This cover closes a rounded corner, radius 75 mm, of a self-driving vehicle's base, from the floor plate up to and over a steel shelf 142 mm higher; the covers beside it end 138.4 mm from the base's front face and 105.4 mm from its side face; on top, the front one is only 84 mm deep and tapers away to 144.4 mm from the side face. From those same faces, a safety scanner with a 72 mm square foot stands on it at 59 and 73 mm, its four M4 screws on a 56 mm square running into the shelf and its leads passing down through a 36 mm shelf hole, and two M4 threads for the cover lie at 129 and 104 mm, and at 111 and 118 mm. A snap-in data socket needs a 20 x 16 mm opening, 24 mm below the shelf's top and 14 degrees round the corner from straight ahead; the yearly need is 200, indoors, with tools written off over three years.

Six hundred covers over three years can carry a mould, and the shape, rounded in plan and closed on top, can't be folded from sheet. I mould it in ABS with an even 3 mm wall.

The top lies flat on the shelf, so the scanner's screws clamp 3 mm of plastic between two firm faces and the shelf carries the scanner. A 30 mm hole under it passes the leads. Six 4.5 mm holes take the scanner's screws and the cover's own.

The wall ends 1 mm above the floor plate: it is 141 mm high inside, and the shelf is 142 mm above the plate. If it stood on the plate as well, a wall a few tenths too long would hold the top off the shelf and tilt the scanner. The rubber safety edge round the base reaches 11 mm above the plate and covers the gap.

The top edge is rounded 4.5 mm outside and 1 mm inside, which keeps the wall there at about 2.8 mm. The upright wall has no taper of its own: the cover is open toward the vehicle, so it can lie tipped in the mould and still release. The socket's opening faces sideways and needs a slide. The edges stop 0.8 mm short of the neighbouring covers.

CAD program (CadQuery, mm):

```python
"""Scanner corner. The origin lies on the ground under the middle of the base, with z up: the base's front face is at x = -402,
its side face at y = -274, and the floor plate's top at z = 31. With scanner = False, the program draws a plain corner at +y instead."""

import cadquery as cq

CLEAR = {2: 2.4, 2.5: 2.9, 3: 3.4, 4: 4.5, 5: 5.5, 6: 6.6, 8: 9, 10: 11}
BASE_X, BASE_Y, CORNER = 402, 274, 75  # half length, half width, corner radius
FLOOR_AT, FLOOR = 27, 4
FLOOR_TOP = FLOOR_AT + FLOOR
COVER, COVER_TOP, SEAM_X, SEAM_Y, SEAM_GAP = 3, 176, 264, 169, 0.4
SHELF_TOP = COVER_TOP - COVER
WALL_FOOT = FLOOR_TOP + 1  # clear of the floor plate, so that the top always lies on the shelf
OPENING_Y = 148
NECK_X = 335
NECK_FLANGE = 16
LIP_X = NECK_X - NECK_FLANGE - 1
LIP_END = 130
LIP_KINK = BASE_X - 8
CORNER_SCREWS = ((273, 170), (291, 156))
SCANNER_X = 343
SCANNER_Y = 201
SCANNER_SCREWS = 56
SCANNER_WAY = 36  # under each scanner, for the plugs of its two leads
COVER_EDGE = 4.5
SERVICE_ANGLE = 14
SERVICE_Z = 149
SERVICE_SOCKET = (20, 16)


def block(grow, bottom, top, edge):
    """A block with the base's outline from above, its top edge rounded."""
    return (
        cq.Workplane(origin=(0, 0, bottom))
        .rect(2 * (BASE_X + grow), 2 * (BASE_Y + grow))
        .extrude(top - bottom)
        .edges("|Z")
        .fillet(CORNER + grow)
        .faces(">Z")
        .edges()
        .fillet(edge)
    )


scanner = True

side = -1 if scanner else 1
share = [(-SEAM_X - SEAM_GAP, BASE_Y), (-BASE_X, BASE_Y), (-BASE_X, SEAM_Y + SEAM_GAP), (-LIP_KINK, SEAM_Y + SEAM_GAP), (-LIP_X, LIP_END + SEAM_GAP), (-SEAM_X - SEAM_GAP, OPENING_Y + 4)]

cover = (
    block(0, WALL_FOOT, COVER_TOP, COVER_EDGE)
    .cut(block(-COVER, FLOOR_TOP, SHELF_TOP, COVER / 3))
    .intersect(cq.Workplane().polyline([(x, side * y) for x, y in share]).close().extrude(COVER_TOP))
)
cover = cover.cut(
    cq.Workplane(origin=(0, 0, COVER_TOP))
    .pushPoints([(-x, side * y) for x, y in CORNER_SCREWS])
    .circle(CLEAR[4] / 2)
    .extrude(-COVER)
)
if scanner:
    scanner_top = cq.Workplane(origin=(-SCANNER_X, -SCANNER_Y, COVER_TOP))
    service_socket = (
        cq.Workplane()
        .box(4 * COVER, *SERVICE_SOCKET)
        .translate((-CORNER, 0, 0))
        .rotate((0, 0, 0), (0, 0, 1), SERVICE_ANGLE)
        .translate((CORNER - BASE_X, CORNER - BASE_Y, SERVICE_Z))
    )
    cover = (
        cover.cut(scanner_top.rarray(SCANNER_SCREWS, SCANNER_SCREWS, 2, 2).circle(CLEAR[4] / 2).extrude(-COVER))
        .cut(scanner_top.circle((SCANNER_WAY - 6) / 2).extrude(-COVER))
        .cut(service_socket)
    )

result = cover
```
